In a steering servo, this pinion drives the output gear and takes the highest tooth load of the train, about 570 N at stall. It turns at up to 252 rpm, with a full 8.4 V battery, on a fixed, greased 2.5 mm steel pin. Measured up from its lower thrust face, the output gear lies at 0.1 to 5.2 mm: 34 teeth, 0.5 mm module, 25° pressure angle, profile shift -0.45, at 11 mm centres. The stage ratio is 3.4:1. A 14.1 mm wheel, 3.3 mm thick, lies at 5.4 to 8.7 mm and must be fixed to the pinion to pass it some 1.4 N·m. The next thrust face is at 8.9 mm. Kerb strikes load the teeth suddenly. We build 1,500 servos a year with one in each.

A ratio of 3.4 against 34 teeth means 10 teeth. A profile shift of +0.45 thickens their roots, avoids undercut and, with the gear's -0.45, keeps the centres at 11 mm. The root circle is 4.2 mm, which leaves 0.8 mm of steel around the bore.

The material is 16MnCr5, hobbed and case-hardened: hard flanks for the 570 N and a tough core for shocks. The bore is 2.53 mm, for 0.03 mm of play on the pin.

The teeth run the full 8.8 mm length, so one hobbing pass makes both the drive and the coupling. Above 5.4 mm their tips are ground down to 5.3 mm. The ground tips centre the wheel, the flanks carry its torque, and the step is its shoulder, against which anaerobic retaining compound holds it. Both ends taper to the root circle, which leads the teeth in and leaves plain thrust faces. The length leaves 0.1 mm of end play.

The part in CadQuery (millimetres):

```python
"""Third pinion. Z = 0 lies 0.6 mm below its lower thrust face."""

import math
import cadquery as cq


class Gear:
    def __init__(self, module, teeth, shift, tip_d, pressure_angle):
        self.module = module
        self.teeth = teeth
        self.shift = shift
        self.tip_d = tip_d
        self.pressure_angle = pressure_angle


PINION_3 = Gear(0.5, 10, 0.45, 6.35, 25)
BACKLASH = 0.025  # off each gear's teeth: 0.05 a mesh takes up what hardening moves, and over the train's four meshes is half a degree at the output
GEAR_ROOM_Z = 9.8
DECK_Z = -2.4
RUNNING_PLAY = 0.03
END_PLAY = 0.1
ROOT_PLAY = 0.05
LEAD_IN = 0.2
PIN_D = 2.5
RUNNING_BORE = PIN_D + RUNNING_PLAY  # as reamed, and honed back to it after hardening
BUSH_FLANGE_T = 0.3
THRUST_Z = GEAR_ROOM_Z - BUSH_FLANGE_T - END_PLAY
WHEEL_3_Z = (6, 9.3)
PINION_1_Z = (DECK_Z, 0.6)
PINION_3_Z = (PINION_1_Z[1], THRUST_Z)
STUB_3_D = 5.3


def half_section(points):
    """A section to revolve, from (diameter, height) points."""
    return cq.Workplane("XZ").polyline([(d / 2, z) for d, z in points]).close()


def root_d(gear):
    return gear.module * (gear.teeth - 2.5 + 2 * gear.shift)


def tooth_outline(gear, z0):
    """Involute teeth with round roots, the first on +X."""
    m, z, pressure = gear.module, gear.teeth, math.radians(gear.pressure_angle)
    base = m * z / 2 * math.cos(pressure)
    root, foot, tip = root_d(gear) / 2, root_d(gear) / 2 + 0.45 * m, gear.tip_d / 2
    middle = (foot + tip) / 2

    def polar(r, angle):
        return r * math.cos(angle), r * math.sin(angle)

    def flank(r, tooth, side):
        roll = math.acos(min(base / r, 1))
        half = (math.pi / 2 + 2 * gear.shift * math.tan(pressure) - BACKLASH / m) / z + math.tan(pressure) - pressure - math.tan(roll) + roll
        return polar(r, 2 * math.pi * tooth / z + side * half)

    outline = cq.Workplane("XY", origin=(0, 0, z0)).moveTo(*flank(foot, 0, -1))
    for k in range(z):
        outline = (
            outline
            .threePointArc(flank(middle, k, -1), flank(tip, k, -1))
            .threePointArc(polar(tip, 2 * math.pi * k / z), flank(tip, k, 1))
            .threePointArc(flank(middle, k, 1), flank(foot, k, 1))
            .threePointArc(polar(root, 2 * math.pi * (k + 0.5) / z), flank(foot, k + 1, -1))
        )
    return outline.close()


def pinion_blank(gear, stub_d, stub_end, shoulder, end):
    """(diameter, height) from the stub's end on. Both ends run down to the root circle: they lead the teeth in, and leave plain thrust faces."""
    way, face = math.copysign(1, end - stub_end), root_d(gear) - ROOT_PLAY
    return [(face, stub_end), (stub_d, stub_end + way * (stub_d - face) / 2), (stub_d, shoulder), (gear.tip_d, shoulder), (gear.tip_d, end - way * LEAD_IN), (face, end)]


BLANK_3 = pinion_blank(PINION_3, STUB_3_D, PINION_3_Z[1], WHEEL_3_Z[0], PINION_3_Z[0])


def toothed_blank(gear, blank, bore):
    start, end = blank[0][1], blank[-1][1]
    teeth = tooth_outline(gear, min(start, end)).extrude(abs(end - start))
    return (
        half_section([(bore, start), *blank, (bore, end)])
        .revolve(360, (0, 0), (0, 1))
        .intersect(teeth)
    )


result = toothed_blank(PINION_3, BLANK_3, RUNNING_BORE)
```
